The upper run of a rubber track belt sags between its two drums. Something fixed has to hold it up from inside as it passes.

- It stands on two bars, each 16 mm square, which cross the track 84 mm apart. Each has an M6 thread through it from top to bottom, 1 mm to one side of the belt's centre line.
- The belt has one central row of lugs on its inside, 46 mm wide and 28.4 mm apart. With the belt at its proper height the lug tips pass 15.5 mm above the bars' tops, midway between them. That is 5 mm higher than in a straight run between the drums, whose axles are 412 mm apart.
- The belt moves at up to 7.5 m/min in both directions. The load is the weight of the upper run, about 7 N, and what the belt's pull adds where it bends over the part. The drive pulls the upper run with 680 N at full load and 1,100 N at its peak.
- Wet grit gets in, and nobody will grease it.
- 2,000 a year.

With 73 N on it at most and no grease, this is a wear strip and not a structural part. HDPE slides well against rubber, doesn't mind water and comes as flat bar. I saw it from 50 × 15 mm stock and drill two holes, with no mould to pay for.

The 15 mm thickness puts the top face 0.5 mm under the lug tips' proper height at its middle, and 4.5 mm above a straight run. So the belt always lies on it, taut or slack, and wears it whenever it moves. From each end of the top the belt falls 4.5 mm in the 151 mm to the drum's axle, so the peak pull presses down with 2 × 1,100 × 4.5 / 151 = 66 N, and the weight makes it 73 N. Even on a single lug tip, 44 × 7 mm, that is only 0.24 MPa, and HDPE yields at over 20 MPa. The 50 mm width covers the 46 mm lugs with 1 mm to spare on one side and 3 mm on the other.

Both ends are sawn at 45 degrees. A sagging lug then rides up instead of catching, whichever way the belt runs. The piece is 140 mm long at its foot and 110 mm on top, so at least three lugs are always over it.

The M6 screws are sunk 1 mm below the face, which leaves that much plastic to wear before a lug meets steel.

The part in CadQuery (millimetres):

```python
"""Slider."""

import cadquery as cq

ENDS = (-1, 1)  # front and rear
SLIDER_SCREW_Y = 42
SLIDER_L, SLIDER_W, SLIDER_T, SLIDER_BEVEL = 140, 50, 15, 45
SLIDER_SINK = 15.5  # the screws' heads lie 1 mm below the face
CLEAR = {3: 3.4, 4: 4.5, 5: 5.5, 6: 6.6, 8: 9}  # ISO 273 clearance holes

slider = (
    cq.Workplane("XZ", origin=(0, 0, SLIDER_T / 2))
    .placeSketch(cq.Sketch().trapezoid(SLIDER_L, SLIDER_T, SLIDER_BEVEL))
    .extrude(SLIDER_W / 2, both=True)
    .faces(">Z")
    .workplane(origin=(0, 0, SLIDER_T))
    .pushPoints([(e * SLIDER_SCREW_Y, 0) for e in ENDS])
    .cskHole(CLEAR[6], SLIDER_SINK, 90)
)

result = slider
```
